The piston rod of an air gripper ends in a crosspiece that drives two pairs of links. Its datum is the line through both link pins, square to the rod.

The pins are 3.96 mm in diameter, parallel, and 11 mm to each side of the rod's axis. The links run on both faces, 10.3 mm apart inside, and swing 51 degrees. The rod has an M5 stud, 7.8 mm long with a 1.5 mm relief, and its shoulder must bear 3.5 mm behind the datum.

The rod pushes with 220 N. When the gripper is shut, each pin returns 110 N along the rod and 235 N toward the middle. The body's nose comes within 5 mm behind the datum, with the cylinder's bumper fully squeezed, and a fixed post within 11.4 mm ahead. Dust and release spray reach it. The quantity is 5,000 a year.

5,000 a year is few for a forging die, and the shape is a plain bar with three holes. It is milled from bright C45 flat and nickel plated against the spray.

The outline is a slot shape, 7 mm wide, with round ends about the pin holes. That puts the rear face 3.5 mm behind the datum and keeps 1.5 mm from the nose. The thickness of 10 mm leaves 0.3 mm of play between the links.

The weakest section is the middle, where the M5 thread passes through. Bending there is 110 N × 11 mm = 1.2 N m on a modulus of (10 − 5) × 7² / 6 = 41 mm³, which gives 30 MPa. The 235 N adds about 7 MPa.

Both 4 mm holes are reamed in one set-up, so the pins stand parallel, and are countersunk at each end. The stud has 5.5 mm of thread in the steel.

The part in build123d (millimetres):

```python
"""Crosshead."""

from build123d import *

M5 = 5
LEAD_IN = 0.3
KNEE_L = 10
CROSS_Y, CROSS_W = 11, 7
PIN_D = 4

with BuildPart() as crosshead:
    with BuildSketch():
        SlotCenterToCenter(2 * CROSS_Y, CROSS_W, rotation=90)
    extrude(amount=KNEE_L / 2, both=True)
    with Locations(*[Plane((0, y, side * KNEE_L / 2), z_dir=(0, 0, side)) for y in (CROSS_Y, -CROSS_Y) for side in (1, -1)]):
        CounterSinkHole(PIN_D / 2, PIN_D / 2 + LEAD_IN, counter_sink_angle=90)
    with Locations(Plane.ZY.offset(CROSS_W / 2)):  # tapped for the rod
        CounterSinkHole(M5 / 2, M5 / 2 + LEAD_IN, counter_sink_angle=90)

result = crosshead.part
```
